This part closes the drive end of a 57 kg servo motor and carries the motor on its machine. Positions run rearward from the machine's mounting face, on the shaft axis.

- Machine: 192 mm square face, 180 mm pilot bore, four M12 on Ø215 on the diagonals.
- Motor body: joint face at 17 mm, bore 176 H7, eight M6 threads at (±55, ±80) and (±80, ±55).
- Bearing outer ring: Ø100, from 19 to 44 mm, in a steel sleeve of Ø108.1 x 21.5, whose knurl holds it when heat takes about 0.09 mm of the 0.1 mm press fit.
- Clamp plate behind the bearing: face at 41 mm, four M6 threads at radius 80 on the diagonals; it must spring 0.3 mm forward when tightened. Its screws come from the front through holes that lead inside the motor, with a bonded seal of Ø10 x 1 under each 6 mm head.
- Shaft seal Ø62 x 7, its front at about 7.5 mm; a Ø58 press tube must reach the bearing, and so must the circlip that holds it on the shaft, about 59 mm across when spread.
- Loads: 5.1 kN radial at the bearing, 230 N m about the axis.
- Coolant jets, 100 °C.
- 2,000 a year.

Pilot, seal seat, bearing seat and body spigot must share one axis, so one piece carries all four. I cast it in A356 in a gravity die, with 1 mm left on the turned faces.

- The Ø108 seat lies in a Ø122 hub with walls of about 6.4 to 7 mm. The bearing presses on it with 5,100 / (108 × 21.5) = 2.2 MPa.
- Front pockets 13 mm deep leave a 5 mm floor. Corners round the machine's screws stay thick, so the die chills them.
- Corner pockets 9 mm deep sink the 6 mm heads of the body screws 3 mm below the mounting face.
- Four bosses end at 40.7 mm, 0.3 mm short of the clamp plate, which gives it its spring.
- The 9 mm spigot has a groove for a 2 mm O-ring. The body screws lie outside it. The clamp plate's screws lie inside it, so their Ø11 counterbores, 7 mm deep, take the bonded seals and the heads.
- A Ø60 opening behind the seal seat passes the press tube and the spread circlip.
- The pockets have 3° of draft.

The model, in CadQuery:

```python
"""Front shield."""

import math
import cadquery as cq

SHIELD_STOCK = 1
DRAFT, CORE_DRAFT = 1.5, 3
LEAD_IN = 0.5
SPIGOT_PLAY = 0.04
CLEARANCE = {3: 3.4, 4: 4.5, 5: 5.5, 6: 6.6}
CORD_DEPTH = 1.5
CORD_WIDTH = 3
FLANGE, FLANGE_T, FLANGE_CORNER_D = 192, 17, 245
PILOT_D, PILOT_H, PILOT_BORE = 180, 4, 169
BOLT_CIRCLE, BOLT_HOLE = 215, 14
INNER_RING_D, INNER_RING_BORE = 130, 116
RECESS_Z, WEB = 7, 4.5
POCKET_Z, RIB = 13, 4
PAD_R, PAD_D = 80, 10  # round pads in the four upright and level ribs
CORNER_POCKET_X, CORNER_POCKET_Y, CORNER_POCKET_Z, CORNER_RIB = (30, 66), 89.5, 9, 14
SHIELD_SCREW_AT = (55, 80)
RETAINER_SCREW_R, RETAINER_BOSS_D = 80, 15
RETAINER_HEAD_D, RETAINER_HEAD_Z = 11, 7
END_BORE = 176
SPIGOT_L, SPIGOT_BORE, SPIGOT_GROOVE_Z = 9, 165, 3
FRONT_BEARING, FRONT_BEARING_Z = (45, 100, 25), 19  # 6309, located
FRONT_BEARING_END = FRONT_BEARING_Z + FRONT_BEARING[2]
SEAL_D = 62
SEAL_SEAT_L = 7.5
SEAL_LEAD_IN = (0.25, 1)
SEAL_LIP_D = 60  # passes the spread circlip, and the tube that presses on the inner ring
HUB_D, HUB_SHOULDER_D, HUB_RIB_H = 122, 90, 20
RETAINER_PILOT_L = 3
BEARING_GRIP = 0.3  # the retainer's arms spring so far onto their bosses, and clamp the ring with 1 to 3.7 kN
FRONT_SLEEVE_D = 108

SHIELD_SCREWS = [(i * x, j * y) for x, y in (SHIELD_SCREW_AT, SHIELD_SCREW_AT[::-1]) for i in (1, -1) for j in (1, -1)]


def turned(corners):
    """A round piece from half its section: corners (r, z)."""
    return cq.Workplane("XZ").polyline(corners).close().revolve(360, (0, 0, 0), (0, 1, 0))


def level(z):
    return cq.Workplane("XY", origin=(0, 0, z))


def drafted(section, z, height, angle):
    """A pad or pocket from a level section, up or down by height, whose sides lean in by the angle."""
    lean = abs(height) * math.tan(math.radians(angle))
    return level(z).placeSketch(section(0), section(lean).moved(cq.Location((0, 0, height)))).loft(ruled=True)


def all_round(piece):
    """A piece and its mirror image, repeated in all four quarters."""
    pair = piece.union(piece.mirror("XZ"))
    four = pair.union(pair.rotate((0, 0, 0), (0, 0, 1), 180))
    return four.union(four.rotate((0, 0, 0), (0, 0, 1), 90))


def flat_faces(part, z):
    """The faces that lie at height z."""
    return part.faces("|Z").filter(lambda f: abs(f.Center().z - z) < 0.01)


def spigot(face, way):
    """A shield's spigot, from its foot to its tip: corners (r, z), with the O-ring's groove and a lead-in."""
    r, floor = (END_BORE - SPIGOT_PLAY) / 2, END_BORE / 2 - CORD_DEPTH
    steps = [(r, 0), (r, SPIGOT_GROOVE_Z), (floor, SPIGOT_GROOVE_Z), (floor, SPIGOT_GROOVE_Z + CORD_WIDTH),
             (r, SPIGOT_GROOVE_Z + CORD_WIDTH), (r, SPIGOT_L - 1), (r - LEAD_IN, SPIGOT_L)]
    return [(a, face + way * b) for a, b in steps]


FRONT_PARTING = FLANGE_T + SHIELD_STOCK
RETAINER_Z = FRONT_BEARING_END - RETAINER_PILOT_L
HUB_END = RETAINER_Z - BEARING_GRIP
SEAL_END = RECESS_Z + SEAL_SEAT_L


# Sections of the drafted pieces, where their sides have leaned in by so much
def plate(lean):
    return (
        cq.Sketch()
        .rect(FLANGE - 2 * lean, FLANGE - 2 * lean)
        .circle(FLANGE_CORNER_D / 2 - lean, mode="i")
        .vertices()
        .fillet(5 - lean)
    )


def ring_pocket(lean):
    """One of eight pockets between the pilot and the inner ring, from a level rib to a diagonal one."""
    side = RIB / 2 + lean
    slant = lean * math.hypot(30, 12) / 30  # the diagonal rib widens by 12 a side over a length of 30
    inner, outer = [((u + v) / math.sqrt(2), (u - v) / math.sqrt(2)) for u, v in ((60, 1 + slant), (90, 13 + slant))]
    return (
        cq.Sketch()
        .polygon([(60, side), (90, side), outer, inner, (60, side)])
        .circle(PILOT_BORE / 2 - SHIELD_STOCK - lean, mode="i")
        .circle(INNER_RING_D / 2 + lean, mode="s")
        .push([(PAD_R, 0)])
        .circle(PAD_D / 2 + lean, mode="s")
        .reset()
        .vertices()
        .fillet(2 - lean)
    )


def corner_pocket(lean):
    """One of two pockets in each corner, each with the head of a shield screw in it."""
    near, far, top = CORNER_POCKET_X[0] + lean, CORNER_POCKET_X[1] - lean, CORNER_POCKET_Y - lean
    rise = (CORNER_RIB + 2 * lean) / math.sqrt(2)
    return (
        cq.Sketch()
        .polygon([(near, near + rise), (far, far + rise), (far, top), (near, top), (near, near + rise)])
        .circle(PILOT_D / 2 + 1 + lean, mode="s")
        .vertices()
        .fillet(1.6 - lean)
    )


def recess(lean):
    """The recess round the seal, with its four pads on the axes."""
    return (
        cq.Sketch()
        .circle(INNER_RING_BORE / 2 - lean)
        .parray(INNER_RING_BORE / 2 + 3, 0, 360, 4)
        .circle(PAD_D / 2 + 0.5 + lean, mode="s")
        .reset()
        .vertices()
        .fillet(3 - lean)
    )


def cast_front_shield():
    pilot, hub, bearing = PILOT_D / 2 + SHIELD_STOCK, HUB_D / 2, FRONT_SLEEVE_D / 2 - SHIELD_STOCK
    seal, shoulder, tip = SEAL_D / 2 - SHIELD_STOCK, HUB_SHOULDER_D / 2, FLANGE_T + SPIGOT_L
    shield = drafted(plate, FRONT_PARTING, -FRONT_PARTING - SHIELD_STOCK, 1)

    # Front: pilot, pockets and the recess round the seal
    shield = shield.cut(turned([(0, -SHIELD_STOCK), (PILOT_BORE / 2, -SHIELD_STOCK), (PILOT_BORE / 2 - 0.1, 0), (0, 0)]))
    shield = shield.union(turned([(PILOT_BORE / 2, -SHIELD_STOCK), (PILOT_BORE / 2 + 0.3, -PILOT_H - SHIELD_STOCK),
                                  (pilot - 0.2, -PILOT_H - SHIELD_STOCK), (pilot, -SHIELD_STOCK)]))
    shield = shield.cut(all_round(drafted(ring_pocket, 0, POCKET_Z, CORE_DRAFT)))
    shield = shield.cut(all_round(drafted(corner_pocket, -SHIELD_STOCK, CORNER_POCKET_Z + SHIELD_STOCK, CORE_DRAFT)))
    shield = shield.cut(drafted(recess, 0, RECESS_Z, CORE_DRAFT).rotate((0, 0, 0), (0, 0, 1), 45))
    for floor in (POCKET_Z, CORNER_POCKET_Z, RECESS_Z):
        shield = flat_faces(shield, floor).edges().fillet(0.9)

    # Rear: spigot, bearing hub, ribs and the bosses of the retainer
    hub_h = HUB_END + SHIELD_STOCK - FRONT_PARTING
    shield = shield.union(turned([(SPIGOT_BORE / 2 - 0.5, FRONT_PARTING), (END_BORE / 2 + SHIELD_STOCK + 0.2, FRONT_PARTING),
                                  (END_BORE / 2 + SHIELD_STOCK - 0.1, tip), (SPIGOT_BORE / 2, tip)]))
    shield = shield.union(level(FRONT_PARTING).circle(hub).extrude(hub_h, taper=DRAFT))
    shield = shield.union(
        level(FRONT_PARTING)
        .polarArray(RETAINER_SCREW_R, 45, 360, 4)
        .circle((RETAINER_BOSS_D - 1) / 2)
        .extrude(hub_h, taper=DRAFT)
    )
    shield = shield.union(
        level(FRONT_PARTING)
        .polarArray((hub + RETAINER_SCREW_R) / 2 - 2, 45, 360, 4)
        .rect(RETAINER_SCREW_R - hub, RIB + 1)
        .extrude(HUB_RIB_H, taper=DRAFT)
    )
    shield = (
        flat_faces(shield, FRONT_PARTING)
        .edges()
        .filter(lambda e: math.hypot(*e.positionAt(0.5).toTuple()[:2]) < FLANGE / 2 - 2)
        .fillet(1.5)
    )
    cavity = turned([(0, RECESS_Z), (seal + 0.1, RECESS_Z), (seal - 0.3, SEAL_END - SHIELD_STOCK), (SEAL_LIP_D / 2 - SHIELD_STOCK, SEAL_END - SHIELD_STOCK),
                     (SEAL_LIP_D / 2 - SHIELD_STOCK - 0.2, SEAL_END + 2), (seal + 5, SEAL_END + 2), (seal + 5.3, RECESS_Z + WEB),
                     (shoulder - 0.4, RECESS_Z + WEB), (shoulder, FRONT_BEARING_Z + SHIELD_STOCK), (bearing - 0.6, FRONT_BEARING_Z + SHIELD_STOCK),
                     (bearing + 0.2, HUB_END + SHIELD_STOCK), (0, HUB_END + SHIELD_STOCK)])
    cavity = cavity.edges("%CIRCLE").filter(lambda e: abs(e.Center().z - RECESS_Z - WEB) < 0.01).fillet(1.5)
    return shield.cut(cavity)


bearing, seal, out, (across, along) = FRONT_SLEEVE_D / 2, SEAL_D / 2, FLANGE, SEAL_LEAD_IN
shield = cast_front_shield()

# Turned: flange face and pilot; joint face and spigot; seats of the seal and of the bearing's sleeve
shield = shield.cut(turned([(PILOT_BORE / 2, -PILOT_H), (PILOT_D / 2 - LEAD_IN, -PILOT_H), (PILOT_D / 2, LEAD_IN - PILOT_H), (PILOT_D / 2, 0),
                            (out, 0), (out, -10), (PILOT_BORE / 2, -10)]))
shield = shield.cut(turned([(out, FLANGE_T), *spigot(FLANGE_T, 1), (END_BORE / 2 - LEAD_IN - SPIGOT_PLAY / 2, HUB_END), (0, HUB_END), (0, 50), (out, 50)]))
shield = shield.cut(turned([(0, RECESS_Z), (seal + across, RECESS_Z), (seal, RECESS_Z + along), (seal, SEAL_END), (SEAL_LIP_D / 2, SEAL_END),
                            (SEAL_LIP_D / 2, FRONT_BEARING_Z), (bearing, FRONT_BEARING_Z), (bearing, HUB_END - LEAD_IN),
                            (bearing + LEAD_IN, HUB_END), (0, HUB_END)]))

# Drilled: bolts, shield screws, and the retainer's screws with their heads
shield = shield.cut(level(0).polarArray(BOLT_CIRCLE / 2, 45, 360, 4).circle(BOLT_HOLE / 2).extrude(FLANGE_T))
shield = shield.cut(level(0).pushPoints(SHIELD_SCREWS).circle(CLEARANCE[6] / 2).extrude(HUB_END))
shield = shield.cut(level(0).polarArray(RETAINER_SCREW_R, 45, 360, 4).circle(CLEARANCE[6] / 2).extrude(HUB_END))
shield = shield.cut(
    level(-PILOT_H)
    .polarArray(RETAINER_SCREW_R, 45, 360, 4)
    .circle(RETAINER_HEAD_D / 2)
    .extrude(PILOT_H + RETAINER_HEAD_Z)
)

result = shield
```
